Two gearboxes sit at the middle of a gantry carriage, one above the other's level: the lift's stands upright, and the cross drive's hangs below. One part should carry both. The datum is the carriage's middle, x across and y to the rear.

Joists run along y with their inner faces at x = ±164.6, and the front beam's inner face is at y = -383.8. The lift gearbox has M16 bolts at x ±124, y -29.5 and 214.5. The cross gearbox has M12 bolts at x ±89, y -345 and -195. Its foot face is 34.8 mm above the joists' underside. The lift's brake can react with 2,900 N m about x, the cross drive's with 400. Bolts can be reached only from the gearboxes' own sides. Six a year.

One plate between the joists serves both gearboxes, since their bolt patterns don't overlap in plan: the nearest rows are 165 mm apart in y. The lift gearbox stands on its top and the cross gearbox hangs from its underside.

It is S235, 15.88 thick, 329.2 wide and 643.8 long, laser-cut. It fills the gap between the joists, so both long edges can be welded to them. The rear edge lies 45 mm behind the last bolts.

No spanner reaches the far side of either foot, so all eight holes are tapped, four M12 and four M16. The thickness gives an M16 thread one diameter. The lift's brake torque puts 2,900/0.244 = 11.9 kN on a pair of bolts, 6 kN each. The threads are masked when the frame is painted.

CAD program (CadQuery, mm):

```python
"""Gearbox seat."""

import cadquery as cq

T16 = 15.88
CROSS_DRIVE = dict(length=206, width=130)
LIFT_DRIVE = dict(length=300, width=200)
CROSS_SHAFT_Y = -270
CROSS_BLOCK_X = (1646, 1834)
JOIST, JOIST_X = (50.8, 101.6), (190, 600, 890, 1150, *CROSS_BLOCK_X)
BEAM = (76.2, 177.8)
CARRIAGE_HALF = 460
CARRIAGE_INSIDE = CARRIAGE_HALF - BEAM[0]
LIFT_GEAR = dict(module=5, teeth=30)
LIFT_RACK = 45
LIFT_SHAFT_Y = LIFT_RACK / 2 - LIFT_GEAR["module"] + LIFT_GEAR["module"] * LIFT_GEAR["teeth"] / 2
BOTH = (-1, 1)


def grid(dx, dy, x=0, y=0):
    return [(x + i * dx / 2, y + j * dy / 2) for i in BOTH for j in BOTH]


def foot_holes(drive):
    return grid(drive["length"] - 56, drive["width"] + 48)


half = JOIST_X[0] - JOIST[0] / 2
cross = [(x, CROSS_SHAFT_Y + y) for y, x in foot_holes(CROSS_DRIVE)]
lift = [(x, LIFT_SHAFT_Y + y) for y, x in foot_holes(LIFT_DRIVE)]

result = (
    cq.Workplane("XY")
    .moveTo(0, (260 - CARRIAGE_INSIDE) / 2)
    .rect(2 * half, 260 + CARRIAGE_INSIDE)
    .pushPoints(cross)
    .circle(12 / 2)
    .pushPoints(lift)
    .circle(16 / 2)
    .extrude(T16)
)
```
